- The single upright of a push spreader's handle. It joins two braces below to a handlebar above, and carries the bracket of the flow control.
- Positions are measured up the stem from the lower brace bolt; all bolts run crosswise.
- Braces: round 25 mm tubes, one against each side, 25 mm apart. M8 bolts at 0 and 130 mm.
- Control bracket: M6 bolts at 397 and 475 mm. Its cheeks are 31 mm apart inside, with a 3 mm packing washer on each side of the stem.
- Handlebar: round 25 mm tube, crossing square at 627 mm, joined for good.
- Worst load: 200 N straight down at the hands, 416 mm (measured level) beyond the upper brace bolt.
- Used and stored outdoors.
- 20,000 a year.

The braces leave 25 mm between them, so a 25 mm round tube fills the gap without spacers. The worst section is at the upper brace bolt: 200 N x 416 mm = 83 Nm, and with a 2 mm wall (770 mm³) that is 108 MPa. Mild steel S235 yields at 235 and welds easily.

The tube is straight, 641 mm long, sawn and drilled. All bolt holes run crosswise, near the neutral axis for this load, so they take little from its strength. The lower pair is 8.3 mm, close on the M8 shanks so that the handle doesn't rock; the upper pair is 6.6 mm for M6.

The top end is notched to the handlebar's 25 mm curve, which gives the weld a close seam all round. The tube starts 20 mm below the lower bolt. It is powder coated after welding.

The part in CadQuery (millimetres):

```python
"""Stem, upright on its foot: z = 0 is 20 mm below the lower brace bolt, and x runs crosswise.

Sizes that end in _S are measured up the handle from the wheel axle, where the lower brace bolt is at 545.
"""

import cadquery as cq

TUBE = 25
TUBE_WALL = 2
COPE = 6
BOLT_HOLE, HOLE_RUN = 6.6, 32
FRAME_HOLE = 8.3
STEM_FOOT_S = 525
STEM_BOLTS_S = (545, 675)
BAR_S = 1172
GAUGE_BOLTS_S = (942, 1020)
STEM_Z = (0, BAR_S - COPE - STEM_FOOT_S)
STEM_HOLES = [(s - STEM_FOOT_S, d) for row, d in ((STEM_BOLTS_S, FRAME_HOLE), (GAUGE_BOLTS_S, BOLT_HOLE), ((BAR_S,), TUBE)) for s in row]

tube = (
    cq.Workplane("XY", origin=(0, 0, STEM_Z[0]))
    .circle(TUBE / 2)
    .circle(TUBE / 2 - TUBE_WALL)
    .extrude(STEM_Z[1] - STEM_Z[0])
)

for z, d in STEM_HOLES:
    drill = cq.Workplane("YZ", origin=(-HOLE_RUN / 2, 0, z)).circle(d / 2).extrude(HOLE_RUN)
    tube = tube.cut(drill)

result = tube
```
